One piece must hold a robot's tilt shaft and its gearmotor on the floor plate, with 20 Nm at the shaft and 370 N between the gears; 2,500 a year. From the shaft's axis, x inboard, y up and z forward from the part's rear face, two 12 x 28 x 8 bearings lie at z 2 to 10 and 28.5 to 36.5, and the gearmotor (42 mm square flange, 26 pilot, four M3 on a 50 circle) seats at z 6 about x 61.7, y -27.5, output to the rear. The plate's top is at y -57, with M4 screws from below at x -9 and 78, z 13 and 32, and 4 mm dowels at x 19 and 62, z 32; a 6 mm stop pin stands at (8.7, 26.6) and an M8x1 switch at (-9.7, -38.8), both along z. The body's wall is 29 mm outboard, and its deck ribs are 41 above the axis. The gears turn behind the part, from z -2 back, and the tray's front arm turns on the shaft from z 42 on.

The gears only run well if their centres stay 67.5 mm apart, so bearings and gearmotor belong in one piece. At this volume that is a die casting in A380. Every feature rises from one 4 mm wall along z, so the tool opens in a straight line.

The barrel is 37 across at its root and 40 long. Both bearings enter from the front against a shoulder at z 2, and a circlip in a groove in front of the second one holds them. The bearing bore and the gearmotor's pad and pilot bore are cut in one set-up; the two bores fix the centre distance.

A foot 107 x 40 spreads the tilting moment over four M4 threads, and two ribs brace the wall above it. Its underside is milled, since the cast face has draft. A 13 mm high lug grips the stop pin, with a rib back to the barrel, because the tray's momentum ends there. A round boss takes the switch.

CAD program (CadQuery, mm):

```python
"""Tilt bracket."""

import math
import cadquery as cq

PIVOT_Z = 77
TILT_STOP = 72
TILT_WALL = 4
TILT_PAD = 6
TILT_BARREL = 40
TILT_BARREL_D = 37
TILT_BEARING = (12, 28, 8)  # 6001
TILT_BEARING_Z = (2, 28.5)
TILT_FOOT, TILT_FOOT_SCREWS, TILT_DOWELS = (-20, 87), [(x, z) for x in (-9, 78) for z in (13, 32)], [(19, 32), (62, 32)]
MODULE = 1.5
SECTOR_TEETH = 72
PINION_TEETH = 18
SECTOR_TO = -3
PINION_WAY = -24
BUFFER_AT = 28
BUFFER_D = 12
BUFFER_PIN = 6
BUFFER_LUG = 13
HOME_AT = 40
HOME_WAY = -104
HOME_BOSS = 8
FOOT_T, DOWEL, CAST_STOCK, CAST_DRAFT, CAST_FILLET = 5.7, 4, 0.4, 1, 1
CIRCLIP_T, CIRCLIP_GROOVE = 1.2, {26: 27.2, 28: 29.4}  # DIN 472
GRIP = 0.02
FLANGE = 42
PILOT_D = 26
BOLT_CIRCLE = 50
CHASSIS_Z = 17
CHASSIS_T = 3
CHASSIS_TOP = CHASSIS_Z + CHASSIS_T
TOOTH = 360 / SECTOR_TEETH


def polar(r, angle):
    return r * math.cos(math.radians(angle)), r * math.sin(math.radians(angle))


def peg(x, y, z, d, height, taper=1.0):
    """A drafted round boss or core pin of diameter d at z."""
    tip = d / 2 - abs(height) * math.tan(math.radians(taper))
    return cq.Workplane(obj=cq.Solid.makeCone(d / 2, tip, abs(height), cq.Vector(x, y, z), cq.Vector(0, 0, math.copysign(1, height))))


def rib(a, b, height, root, taper):
    """A drafted rib from a to b, with its root at z = 0."""
    run = cq.Vector(*b) - cq.Vector(*a)
    plane = cq.Plane(origin=cq.Vector(*a) + run * 0.5, xDir=run, normal=(0, 0, 1))
    return cq.Workplane(plane).rect(run.Length, root).extrude(height, taper=taper)


def inside_corners(part):
    """The edges at which two faces meet in a hollow corner."""
    solid = part.solids().val()
    faces = [(face, face.Edges()) for face in solid.Faces()]
    corners = []
    for edge in solid.Edges():
        middle = edge.positionAt(0.5)
        normals = [face.normalAt(middle).normalized() for face, edges in faces if any(edge.isSame(e) for e in edges)]
        if len(normals) == 2 and normals[0].dot(normals[1]) < 0.95 and solid.isInside(middle + (normals[0] - normals[1]) * 0.1):
            corners.append(edge)
    return corners


PINION_AT = polar(MODULE * (SECTOR_TEETH + PINION_TEETH) / 2, PINION_WAY)
BUFFER_WAY = (SECTOR_TO + 0.5) * TOOTH + TILT_STOP + math.degrees(math.asin(BUFFER_D / 2 / BUFFER_AT))
BUFFER_XY = polar(BUFFER_AT, BUFFER_WAY)
HOME_XY = polar(HOME_AT, HOME_WAY)
TILT_SEAT = CHASSIS_TOP - PIVOT_Z


def tilt_casting():
    """The tilt bracket as it leaves the die: a wall with the bearing barrel, the gearmotor's pad, the stop's lug, the switch's boss, a foot and two ribs."""
    left, right = TILT_FOOT
    under = TILT_SEAT - CAST_STOCK - TILT_BARREL * math.tan(math.radians(CAST_DRAFT))
    top, core = PINION_AT[1] + FLANGE / 2 + 4, TILT_BEARING[1] - 2 * CAST_STOCK
    outline = [
        (left, under),
        (right, under),
        (right, top),
        (PINION_AT[0] - 18, top),
        (BUFFER_XY[0] + 5, BUFFER_XY[1] + 9),
        (BUFFER_XY[0] - 6, BUFFER_XY[1] + 9),
        (left - 2, 10),
        (left - 2, -10),
        (left, -20),
        (left, under),
    ]
    wall = cq.Sketch().polygon(outline).vertices("not <Y").fillet(7)
    foot = (
        cq.Workplane("XY", origin=((left + right) / 2, (under + TILT_SEAT + FOOT_T) / 2, 0))
        .rect(right - left, TILT_SEAT + FOOT_T - under)
        .extrude(TILT_BARREL, taper=CAST_DRAFT)
    )
    pad = (
        cq.Workplane("XY", origin=(*PINION_AT, 0))
        .placeSketch(cq.Sketch().rect(FLANGE + 1, FLANGE + 1).vertices().fillet(3))
        .extrude(TILT_PAD + CAST_STOCK, taper=3)
    )
    casting = (
        cq.Workplane("XY")
        .placeSketch(wall)
        .extrude(TILT_WALL, taper=CAST_DRAFT)
        .union(foot)
        .union(peg(0, 0, 0, TILT_BARREL_D, TILT_BARREL, CAST_DRAFT))
    )
    for x, y, high, root, taper in ((7, -14, TILT_BARREL - 4, 5.5, 1.7), (30, -12, 20, 4.5, 2.5)):
        casting = casting.union(rib((x, TILT_SEAT + 3), (x, y), high, root, taper))
    casting = (
        casting.union(pad)
        .union(peg(*BUFFER_XY, 0, 13, BUFFER_LUG, 2))
        .union(rib((0, 0), BUFFER_XY, BUFFER_LUG - 1.5, 4.5, 2.5))
        .union(peg(*HOME_XY, 0, 15, HOME_BOSS, 3))
    )
    casting = casting.newObject(inside_corners(casting)).fillet(CAST_FILLET)
    return (
        casting.cut(peg(0, 0, TILT_BARREL, core, TILT_BEARING_Z[0] + CAST_STOCK - TILT_BARREL, CAST_DRAFT))
        .cut(peg(*BUFFER_XY, BUFFER_LUG, BUFFER_PIN - 1, -BUFFER_LUG, 2))
        .cut(peg(0, 0, TILT_WALL, TILT_BEARING[1] - 4, -TILT_WALL, 3))
        .cut(peg(*PINION_AT, TILT_PAD + CAST_STOCK, PILOT_D - 2 * CAST_STOCK, -TILT_PAD - CAST_STOCK, 3))
    )


def bearing_bore(d, floor, mouth, groove):
    """A bore from its mouth down to a shoulder, with a lead-in and the groove of a circlip."""
    r, clip = d / 2, CIRCLIP_GROOVE[d] / 2
    far = groove + CIRCLIP_T + 0.1
    outline = [(0, floor), (r, floor), (r, groove), (clip, groove), (clip, far), (r, far), (r, mouth - 0.5), (r + 1.5, mouth + 1), (0, mouth + 1)]
    return cq.Workplane("XZ").polyline(outline).close().revolve(360, (0, 0, 0), (0, 1, 0))


def foot_holes(seat, d, spots):
    """Holes of diameter d through a bracket's foot."""
    return cq.Workplane("XZ", origin=(0, seat - 2, 0)).pushPoints(spots).circle(d / 2).extrude(-(FOOT_T + 3))


TILT_GROOVE_Z = TILT_BEARING_Z[1] + TILT_BEARING[2] + 0.1

pad_top = cq.Workplane("XY", origin=(*PINION_AT, TILT_PAD))
barrel_top = cq.Workplane("XY", origin=(0, 0, TILT_BARREL))

bracket = (
    tilt_casting()
    .cut(cq.Workplane("XY").box(400, 10, 200).translate((0, TILT_SEAT - 5, 0)))
    .cut(bearing_bore(TILT_BEARING[1], TILT_BEARING_Z[0], TILT_BARREL, TILT_GROOVE_Z))
    .cut(pad_top.box(FLANGE + 1, FLANGE + 1, 1, centered=(True, True, False)))
)
bracket = (
    bracket.copyWorkplane(pad_top)
    .pushPoints([(0, 0)])
    .cskHole(PILOT_D, PILOT_D + 1, 90)
    .copyWorkplane(pad_top)
    .polarArray(BOLT_CIRCLE / 2, 45, 360, 4)
    .hole(3)
)
bracket = (
    bracket.copyWorkplane(barrel_top)
    .pushPoints([BUFFER_XY])
    .hole(BUFFER_PIN - GRIP)
    .copyWorkplane(barrel_top)
    .pushPoints([HOME_XY])
    .hole(8)
)
# Tapped holes M4 and reamed dowel holes
bracket = bracket.cut(foot_holes(TILT_SEAT, 4, TILT_FOOT_SCREWS)).cut(foot_holes(TILT_SEAT, DOWEL - GRIP, TILT_DOWELS))

result = bracket
```
